- Crosswise bar under a wafer frame rack. It ties the side plates together and locates the rack on a machine stage.
- Datum: the stage surface and the rack's middle plane.
- Stage blocks bear on the bar's long edges, which must be 20 mm apart, within the first 3.5 mm of height. The bar itself mustn't rest on the stage.
- Side plates: inner faces 101 mm either side of the middle. Each has a pocket open to below, 18 mm wide, 8.5 mm high and 12 mm deep, with 3 mm radii in its upper corners.
- M4 threads in the pocket ceilings, 107 mm either side of the middle, are reached from below.
- The edges must sit true to the plates.
- 600 needed each year.

Position matters most, so the ends become tenons that fit the plates' pockets closely: 17.95 mm in 18. The bar is 226 mm long and 8 mm high. Its top bears on the pocket ceilings, which leaves the underside 0.5 mm off the stage. Chamfers of 3 mm along the top edges clear the pockets' corner radii.

Ledges widen the lowest 3 mm to 20 mm for the stage blocks. Near each plate they run out in a 7 mm radius, so the full width ends about 3.6 mm short of the plate.

One M4 cap screw goes up through each tenon. Its 4.5 mm deep counterbore hides a 4 mm head and leaves 3.5 mm of metal to clamp. I mill the bar from 6061-T6 flat, taking tenons, ledges and length from one zero so that they agree.

The model, in OpenSCAD:

```openscad
// Bottom bar. The ledges locate on the stage; the tenons fit their mortises' flanks and bear on their floors.
// z = 0 is the bar's underside, 0.5 mm above the stage; x runs along the bar from the rack's middle plane.

$fn = 96;

WIDTH = 234;
PLATE_T = 16;
SPAN = WIDTH - 2 * PLATE_T;
M4_CLEAR = 4.5;
M4_BORE = 7.4;
M4_SINK = 4.5;
MORTISE_W = 18;
TENON_L = 12;
TENON_FIT = 0.05;
BAR_W = MORTISE_W - TENON_FIT;
BAR_L = SPAN + 2 * TENON_L;
BAR_H = 8;
BAR_CHAMFER = 3;
LEDGE_W = 20;
LEDGE_H = 3;
LEDGE_RUNOUT = 7;
BAR_SCREW_Y = (SPAN + TENON_L) / 2;
eps = 0.01;

module bar_profile() {
    polygon([
        [-BAR_W / 2, 0],
        [BAR_W / 2, 0],
        [BAR_W / 2, BAR_H - BAR_CHAMFER],
        [BAR_W / 2 - BAR_CHAMFER, BAR_H],
        [-BAR_W / 2 + BAR_CHAMFER, BAR_H],
        [-BAR_W / 2, BAR_H - BAR_CHAMFER]
    ]);
}

module ledges() {
    linear_extrude(LEDGE_H)
        difference() {
            square([SPAN, LEDGE_W], center = true);
            for (x = [-SPAN / 2, SPAN / 2], y = [-1, 1])
                translate([x, y * (BAR_W / 2 + LEDGE_RUNOUT)])
                    circle(LEDGE_RUNOUT);
        }
}

module screw_hole() {
    translate([0, 0, -eps]) {
        cylinder(h = BAR_H + 2 * eps, d = M4_CLEAR);
        cylinder(h = M4_SINK + eps, d = M4_BORE);
    }
}

difference() {
    union() {
        rotate([90, 0, 90])
            linear_extrude(BAR_L, center = true)
                bar_profile();
        ledges();
    }
    for (x = [-BAR_SCREW_Y, BAR_SCREW_Y])
        translate([x, 0, 0])
            screw_hole();
}
```
